This piece is the right one of two landing pads under a 10.9 kg foam aircraft that comes down vertically on grass or gravel, and it carries 54 N when the aircraft stands. With the balance point and centreline as datum, the pad runs along a line about 75 mm to the right; the belly is nearly level lengthwise, must stay 5 mm off the ground at the centreline, and curves up to 7 mm at 62 mm out and 14 mm at 83 mm out. Each year 400 are needed, for wet ground and −10 to 50 °C.

The pad has to give way under a landing and protect the belly, so it is moulded in a soft foam such as EVA and glued on. Its top takes the belly's curve, which leaves about 11 mm of foam under the middle; the inner flank meets the belly steeply.

It is about 23 mm wide and 510 mm long. The lowest 350 mm is level and reaches 210 mm ahead of the balance point and 140 mm behind it, so the aircraft stands without tipping. When squashed by 1 mm it bears on a strip 14 mm wide: 54 / (14 × 350) = 0.011 MPa. The belly then stands 5 mm off the ground at the centreline, because the unloaded pad holds it at 6 mm. A pad 1 mm shallower would hold it at 5 mm only while unloaded and leave 4 mm under the weight, 1 mm short. The left pad is the mirror image of this one, so both sides stand alike.

Both ends rise and narrow, so that they slide over grass. The outer flank stops 14 mm above the ground, 17 mm towards the rear, instead of running out along the belly, because foam does not fill a feather edge.

The model, in CadQuery:

```python
"""Right cushion.

X runs aft from a point 480 mm ahead of the balance point, Y to the right from the centreline, Z up from the ground under the standing aircraft, whose weight squashes the pad by 1 mm.
"""

import math
import cadquery as cq

LENGTH = 1450
BODY = [(62, 36, 31, 103, 67, 2, 2), (100, 58, 19, 126, 68, 2.2, 2.3), (135, 72, 11, 140, 69, 2.4, 2.7),
        (170, 82, 8, 150, 69, 2.5, 3.1), (230, 91, 6, 164, 70, 2.5, 3.6), (300, 96, 5, 174, 71, 2.6, 4.2),
        (380, 98, 5, 179, 72, 2.7, 4.5), (470, 98, 5, 180, 72, 2.8, 4.5), (600, 97, 5, 176, 72, 3, 4.5),
        (700, 94, 6, 170, 73, 3, 4.2), (790, 85, 8, 163, 75, 2.9, 3.8), (885, 73, 13, 156, 77, 2.7, 3.4),
        (985, 62, 21, 148, 80, 2.6, 3.1), (1112, 49, 31, 139, 84, 2.6, 2.9), (1230, 39, 40, 131, 84, 2.5, 2.7),
        (1330, 32, 47, 123, 83, 2.4, 2.5), (1400, 26, 53, 115, 82, 2.2, 2.2), (1432, 20, 60, 105, 81, 2, 2),
        (1445, 13, 68, 95, 81, 2, 2), (LENGTH, 5, 76, 86, 81, 2, 2)]
NOSE_JOINT = 118
TAIL_JOINT = 1112
BODY_FRAME_DEPTH = 9
BODY_END = TAIL_JOINT - BODY_FRAME_DEPTH
CUSHION = [(240, 67, 4, 11), (248, 68, 9, 2), (270, 69, 12, -1), (330, 73, 13, -1), (420, 75, 13, -1), (620, 75, 13, -1),
           (690, 73, 13, 0), (725, 71, 12, 2), (745, 69, 8, 8), (752, 68, 4, 15)]
CUSHION_TOP, CUSHION_EDGE = 46, [(230, 14), (620, 14), (725, 17), (760, 17)]  # foam does not fill a feather edge
FAIRING_Y = 117


def between(rows, station):
    """The sizes at a station, on curves through the rows that never overshoot."""
    k = min(max(sum(row[0] <= station for row in rows) - 1, 0), len(rows) - 2)
    rates = [[(v - u) / (b[0] - a[0]) for u, v in zip(a, b)] for a, b in zip(rows, rows[1:])]
    slopes = [rates[0], *([2 * p * q / (p + q) if p * q > 0 else 0 for p, q in zip(a, b)] for a, b in zip(rates, rates[1:])), rates[-1]]
    step = rows[k + 1][0] - rows[k][0]
    t = (station - rows[k][0]) / step
    return [(1 + 2 * t) * (1 - t) ** 2 * a + t * (1 - t) ** 2 * step * p + t * t * (3 - 2 * t) * b + t * t * (t - 1) * step * q
            for a, b, p, q in zip(rows[k], rows[k + 1], slopes[k], slopes[k + 1])]


def stations(start, end, count, round_ends=False):
    """Stations that close up gently towards no end, or both."""
    steps = [k / count for k in range(count + 1)]
    if round_ends:
        steps = [(1 - math.cos(t * math.pi)) / 2 for t in steps]
    return [start + (end - start) * t for t in steps]


def arch(station, middle, half, base, crown, fullness):
    """Half a superellipse across X."""
    points = []
    for k in range(13):
        c, s = math.cos(k * math.pi / 12), math.sin(k * math.pi / 12)
        reach = (abs(c) ** fullness + abs(s) ** fullness) ** (-1 / fullness)
        points.append(cq.Vector(station, middle + half * reach * c, base + (crown - base) * reach * s))
    rise = cq.Vector(0, 0, (crown - base) * math.pi / 12)
    return cq.Edge.makeSpline(points, tangents=[rise, rise * -1], parameters=list(range(13)), scale=False)


def body_section(station):
    _, half, belly, back, widest, above, below = between(BODY, station)
    return cq.Wire.assembleEdges([arch(station, 0, half, widest, back, above), arch(station, 0, half, widest, belly, below)])


def body(start, end):
    along = stations(start, end, max(round((end - start) / 40), 4))
    return cq.Solid.makeLoft([body_section(station) for station in along])


def cushion_skin():
    rows = [between(CUSHION, x) for x in stations(CUSHION[0][0], CUSHION[-1][0], 28, round_ends=True)]
    arches = [arch(x, y, half, CUSHION_TOP, under, 4) for x, y, half, under in rows]
    return cq.Solid.makeLoft([cq.Wire.assembleEdges([edge, cq.Edge.makeLine(edge.endPoint(), edge.startPoint())])
                              for edge in arches])


def above_cushion():
    return (
        cq.Workplane("XZ")
        .polyline([*CUSHION_EDGE, (CUSHION_EDGE[-1][0], 100), (CUSHION_EDGE[0][0], 100)])
        .close()
        .extrude(-FAIRING_Y)
    )


def make_right_cushion():
    return (
        cq.Workplane(obj=cushion_skin())
        .cut(cq.Workplane(obj=body(NOSE_JOINT, BODY_END)))
        .cut(above_cushion())
    )


result = make_right_cushion()
```
